One pipe must bring gas from a hob's inlet at the rear right to three taps in a row at the front.

- Datum: the pipe's axis at the middle tap; x to the rear, y to the cook's left.
- Taps at y = 63, 0 and -63, on the +x side. Each has a saddle for a 16 mm tube, a rubber seal and a 5.8 mm spigot, which enters 5.4° above the pipe's plane.
- Two brackets, 16 mm wide, hold the tube at y = ±98; it must be round there.
- Inlet: a steel socket, 16.1 mm in bore and 8 deep, at y = -179. It faces the front and opens at x = 377.8.
- Nothing is fed beyond the last tap, on the +y side.
- Natural gas at 20 mbar, 6.3 kW in all; no leaks for the hob's life. The fitter's torque is taken elsewhere.
- 30,000 a year.

The taps' saddles fix a 16 mm tube. With a 1 mm wall its bore has 154 mm²; 6.3 kW is about 0.17 litres of gas a second, so the gas moves at only 1.1 m/s and all three taps see nearly the same pressure.

I use mild steel S235, because it welds to the inlet socket and brackets, and plate it with zinc after welding. One bend of 32 mm radius, two diameters, turns it toward the inlet. The bend starts well beyond the bracket at y = -98.

The free end needs no plug: it is pinched flat over 10 mm and seam welded. The tube starts to flatten at y = 109, just past the other bracket. Three 6 mm holes are drilled through one wall after bending, 5.4° above the pipe's plane, so that the spigots enter squarely.

The model, in CadQuery:

```python
"""Manifold. Its free end is pinched shut and seam welded."""

from math import cos, pi, radians, sin
import cadquery as cq

FASCIA_SLOPE = 5
KNOB_X = -207
KNOB_PITCH = 63
KNOBS = KNOB_PITCH, 0, -KNOB_PITCH
MANIFOLD_D, MANIFOLD_WALL, MANIFOLD_BEND, MANIFOLD_START, FEED_HOLE = 16, 1, 32, 138, 6
PINCH_L, MANIFOLD_FALL = 10, 0.4  # the fall gives a spanner room between the inlet's union and the top
INLET_X = 222
INLET_Y = -179
ELBOW_L = 20
NIPPLE_L = 48
NIPPLE_SOCKET = 8
TAP_DOWN = 24
TAP_BACK = 19

MANIFOLD_X = KNOB_X - TAP_BACK * cos(radians(FASCIA_SLOPE)) + TAP_DOWN * sin(radians(FASCIA_SLOPE))
MANIFOLD_END = INLET_X - ELBOW_L - NIPPLE_L + NIPPLE_SOCKET

flat, whole = MANIFOLD_START - PINCH_L, MANIFOLD_START - PINCH_L - 1.2 * MANIFOLD_D
wide = pi * (MANIFOLD_D - MANIFOLD_WALL) / 2 + MANIFOLD_WALL


def pinch(wall):
    d = MANIFOLD_D - 2 * wall
    thick = max(2 * (MANIFOLD_WALL - wall), 0.1)
    return (
        cq.Workplane("XZ", origin=(0, whole, 0))
        .slot2D(0.02 + d, d, 90)
        .workplane(offset=whole - flat)
        .slot2D(wide - 2 * MANIFOLD_WALL + thick, thick, 90)
        .loft()
    )


way = (
    cq.Workplane("XY")
    .moveTo(0, whole)
    .lineTo(0, INLET_Y + MANIFOLD_BEND)
    .tangentArcPoint((MANIFOLD_BEND, -MANIFOLD_BEND))
    .lineTo(MANIFOLD_END - MANIFOLD_X, INLET_Y)
)
manifold = (
    cq.Workplane("XZ", origin=(0, whole, 0))
    .circle(MANIFOLD_D / 2)
    .circle(MANIFOLD_D / 2 - MANIFOLD_WALL)
    .sweep(way)
    .union(pinch(0))
    .cut(pinch(MANIFOLD_WALL))
)
seam = cq.Workplane("XZ", origin=(0, flat, 0)).slot2D(wide, 2 * MANIFOLD_WALL, 90).extrude(-PINCH_L)
manifold = manifold.union(seam)

for knob in KNOBS:
    feed = (
        cq.Workplane("XY", origin=(0, knob, 0))
        .transformed(rotate=(0, 90 - FASCIA_SLOPE - MANIFOLD_FALL, 0))
        .circle(FEED_HOLE / 2)
        .extrude(MANIFOLD_D)
    )
    manifold = manifold.cut(feed)

result = manifold
```
